Two of these close round the mount of a wall or ceiling fan and hide its live terminals, so the material must resist flame. The datum is the underside of a 32 mm wide, 4 mm thick steel strap that crosses the mount's centre, flat to 66 mm either way and then bent away from the wall with a 12 mm outer radius; the wall is 34 mm behind the datum. The mounting plate inside reaches 81.4 mm from the centre. Its two tabs, square to the strap, have outer faces at 81 mm and M3 holes 14 mm behind the datum. Behind the strap the plate is 92 mm wide along it, and beyond that the space is free. Stay within 95 mm radius, where a safety eye bolt stands, and no higher than the strap's outer face, since the fan's head moves above. A 6 mm lead leaves along the wall, 38.5 mm to one side of the strap's centreline. The halves must go on after the fan is hung. 200,000 are needed a year.

Splitting the canopy across the middle lets it close round a strap that is already in place. Making both halves alike needs only one mould; the price is a second lead notch that stays empty.

Flame-retardant ABS, moulded with 2 mm walls, forms half a cup of 85 mm radius at the wall with 2° of draft. The roof is cut away for the strap with 0.5 mm to spare at each side. Two tongues, 2 mm thick, reach 7.5 mm behind the strap at 57 mm from the centre, clear of the 92 mm plate. They hold the inner edge, so one M3 screw from the side is enough. A pad behind that screw fills the gap to the plate's tab, and a shallow counterbore gives the head a flat seat on the round wall. The lead's notch is 12 mm wide at the wall, with a rounded top.

The part in CadQuery (millimetres):

```python
"""Canopy half."""

from math import radians, tan
import cadquery as cq

WALL = 2
DRAFT = 1
LEAST_DRAFT = 0.6
PLAY = 0.2
LEAST_SLOPE = tan(radians(LEAST_DRAFT))
M3_HOLE = 3.4
LEAD_D = 6
STRAP_T = 4
GIMBAL_Y = 65
BRACKET_W = 32
BUSH_FLANGE = 5
END_PLAY = 0.4
STAND_OFF = END_PLAY + BUSH_FLANGE
LEG_Y = GIMBAL_Y + STRAP_T + STAND_OFF
HAT_H = 34
HAT_W = 92
TAB_X = 81
CANOPY_SCREW_Z = -14
CLAMP_X = -38.5
CANOPY_R, CANOPY_CORNER, CANOPY_SEAT = 85, 6, TAB_X + 2.5


def canopy_body(inset):
    return (
        cq.Workplane("XY", origin=(0, 0, -HAT_H))
        .circle(CANOPY_R - inset)
        .extrude(HAT_H + WALL - inset, taper=2 * DRAFT)
        .edges(">Z")
        .fillet(CANOPY_CORNER - inset)
    )


def canopy_side():
    height = 2 * HAT_H
    return (
        cq.Workplane("XZ", origin=(0.1, 0, -HAT_H))
        .polyline([(0, 0), (CANOPY_R, 0), (CANOPY_R, height), (LEAST_SLOPE * height, height)])
        .close()
        .extrude(CANOPY_R + 1, both=True)
    )


def canopy_slot():
    return cq.Workplane("XY", origin=(0, 0, -PLAY)).box(
        BRACKET_W + 1, 2 * LEG_Y, 2 * WALL, centered=(True, True, False)
    )


# tongues, behind the bracket
tongues = (
    cq.Workplane("XY", origin=(BRACKET_W / 2 - 2.5, 0, -PLAY - WALL))
    .rarray(1, HAT_W + 22, 1, 2)
    .rect(10, 14)
    .extrude(WALL + PLAY)
)

# pad, on the plate's tab
pad = (
    cq.Workplane("XY", origin=(TAB_X + 0.95, 0, -1))
    .rect(WALL, 10)
    .extrude(CANOPY_SCREW_Z - 4, taper=LEAST_DRAFT)
)

# for the motor's lead
notch = (
    cq.Workplane("XZ", origin=(-CLAMP_X, 0, -HAT_H + LEAD_D))
    .placeSketch(
        cq.Sketch()
        .trapezoid(2 * LEAD_D, 2 * LEAD_D, 85)
        .vertices(">Y")
        .fillet(LEAD_D / 2)
    )
    .extrude(-CANOPY_R)
)

result = (
    canopy_body(0)
    .cut(canopy_body(WALL))
    .intersect(canopy_side())
    .union(tongues)
    .union(pad)
    .cut(canopy_slot())
    .copyWorkplane(cq.Workplane("YZ", origin=(CANOPY_R, 0, CANOPY_SCREW_Z)))
    .pushPoints([(0, 0)])
    .cboreHole(M3_HOLE + 2 * PLAY, 8, CANOPY_R - CANOPY_SEAT, 10)
    .cut(notch)
)
```
